Field crews change Morse 2 tooling in a cast iron spindle many times a week, and the bare iron would wear out of true. Design a lining for that socket, 25 a year. The taper measures 17.78 mm at the spindle's front face, narrows by 0.04995 mm per mm, and takes shanks that reach 64 mm in. A drawbolt pulls them in with about 10 kN. The spindle can be bored to suit, up to 28 mm across and 60 mm deep from the face. Behind the lining the bore will be 18 mm, and from 59.6 mm in a retaining plate narrows it to 15 mm, so the shank's end runs free.

The socket needs a hard, accurate surface in a soft spindle. I turn the sleeve from 16MnCr5, case harden it and grind it. The skin resists wear, and the core stays tough under the drawbolt's wedging.

It is 24 mm outside and 50 mm long. Once the taper is ground, that leaves a wall of 3.1 mm at the mouth and 4.4 at the inner end, and stays inside the 28 mm allowed. The shank is gripped over 50 of its 64 mm, and its last 14 mm run free, first in the spindle's 18 mm bore and then in the plate's 15 mm one, where the shank is down to 14.8 mm.

The outside is ground to 24.04 mm for a press fit in a 24 mm bore, so no screw or pin is needed. But the press closes the taper by about 0.023 mm at the mouth and 0.014 at the inner end: if it were finished beforehand, a shank would stop almost 0.5 mm short and bear at the mouth only. The sleeve therefore goes in with its taper 0.2 mm under size in diameter, 17.58 mm at the face, and the taper is ground to 17.78 mm there once the sleeve is in the spindle, true to the spindle's axis. That takes about 0.11 mm off each side, so I ask for a case 0.7 mm deep, which leaves almost 0.6. The press also swells the spindle's 45 mm journal by almost 0.02 mm, over half of its 0.03 mm running clearance, so I ask the spindle's designer to have the journal finished after the press, before the taper is ground true to it. The inner end has a 1 mm chamfer to start the press, and the mouth a small one, so a shank doesn't raise a burr on the edge.

The part in build123d (millimetres):

```python
"""Taper sleeve."""

from build123d import *

LEAD_IN = 0.5
PRESS_FIT = 0.04
TAPER_D, TAPER_RATE = 17.78, 0.04995  # Morse taper 2
GRIND_STOCK = 0.2  # on the taper's diameter, ground out once the sleeve is in the spindle
TAPER_OD, TAPER_L = 24, 50


def about_z(*points):
    """Half section through (diameter, z) points."""
    return Face(Wire.make_polygon([(d / 2, 0, z) for d, z in points]))


def taper_d(depth):
    return TAPER_D - GRIND_STOCK - TAPER_RATE * depth


c, outside = LEAD_IN, TAPER_OD + PRESS_FIT
with BuildPart() as sleeve:
    revolve(about_z((taper_d(c), -c), (TAPER_D + 2 * c, 0), (outside - 2 * c, 0), (outside, -c), (outside, 1 - TAPER_L), (outside - 2, -TAPER_L), (taper_d(TAPER_L), -TAPER_L)), Axis.Z)

result = sleeve.part
```
